- The shaft that drives both legs of a walking toy at 29 rpm. All positions are from its middle.
- Bushes pressed on at both sides, bore 3.7 mm, from 10.6 to 14.7 mm. They must seat against something.
- Crank cams pressed on outside them, bore 3.7 mm, from 14.7 to 22 mm. Each bore has a flat 1.15 mm from the axis. The left cam's flat lies toward its crank pin, the right one's away from it. The pins must point opposite ways.
- Between the bushes, a clutch ring must turn with the shaft. Beside it, a gear must turn and slide 1.3 mm on the shaft when the clutch slips. Both have hubs 6.9 mm across outside, so the shaft may fill 5 mm at most.
- The clutch slips at 330 N mm. A held leg then pushes on a crank pin, 27.7 mm from the middle, with 55 N in mid-swing and more toward the stride's ends. The shaft must stand 80 N there.
- 100,000 needed a year.

A ring that must turn with the shaft and a gear that must slip on it want different things from the same length of bar. A hexagon gives both: the ring grips its flats, and the gear runs on its corners. Drawn bar 4 mm across flats is 4.6 mm over the corners, inside the 5 mm allowed, and needs no machining there.

I make it 44 mm long and turn both ends to 3.8 mm, 0.1 mm over the bores. The hexagon's ends, 10.6 mm from the middle, are the shoulders for the bushes. Small chamfers lead the pressed parts on.

Both flats lie 1.2 mm from the axis on the same side, milled in one set-up. The cams' own bores then set the pins half a turn apart.

The weakest place is where the flat begins: 80 × (27.7 − 14.7) = 1,040 N mm. Even a 3.1 mm circle inside that section sees only 355 MPa, or about 370 with the clutch's torque, below the roughly 400 MPa at which this drawn steel yields.

The part in CadQuery (millimetres):

```python
"""Main shaft."""

import math
import cadquery as cq

CAM_X = (14.7, 17.7)
SHAFT_AF = 4
SHAFT_L = 44
SHAFT_END, SHAFT_FLAT, SHAFT_LEAD = 3.8, 1.2, (0.5, 0.15)  # a flat on each end lets its cam on one way only; chamfers of end and hexagon
BUSH_X = (10.6, 12)


end, r, corner, (lead, edge) = SHAFT_L / 2, SHAFT_END / 2, SHAFT_AF / math.sqrt(3), SHAFT_LEAD
profile = [(0, end), (r - lead, end), (r, end - lead), (r, BUSH_X[0]), (corner - edge, BUSH_X[0]), (corner + edge, BUSH_X[0] - 2 * edge)]
turning = (
    cq.Workplane("XZ")
    .polyline(profile + [(x, -z) for x, z in profile[::-1]])
    .close()
    .revolve(360, (0, 0, 0), (0, 1, 0))
)
flat = cq.Workplane("XY", origin=(SHAFT_FLAT, 0, CAM_X[0])).box(
    SHAFT_AF - SHAFT_FLAT, 2 * SHAFT_AF, end - CAM_X[0], centered=(False, True, False)
)
shaft = (
    cq.Workplane("XY")
    .polygon(6, 2 * corner)
    .extrude(end, both=True)
    .intersect(turning)
    .cut(flat)
    .cut(flat.mirror("XY"))
)

result = shaft
```
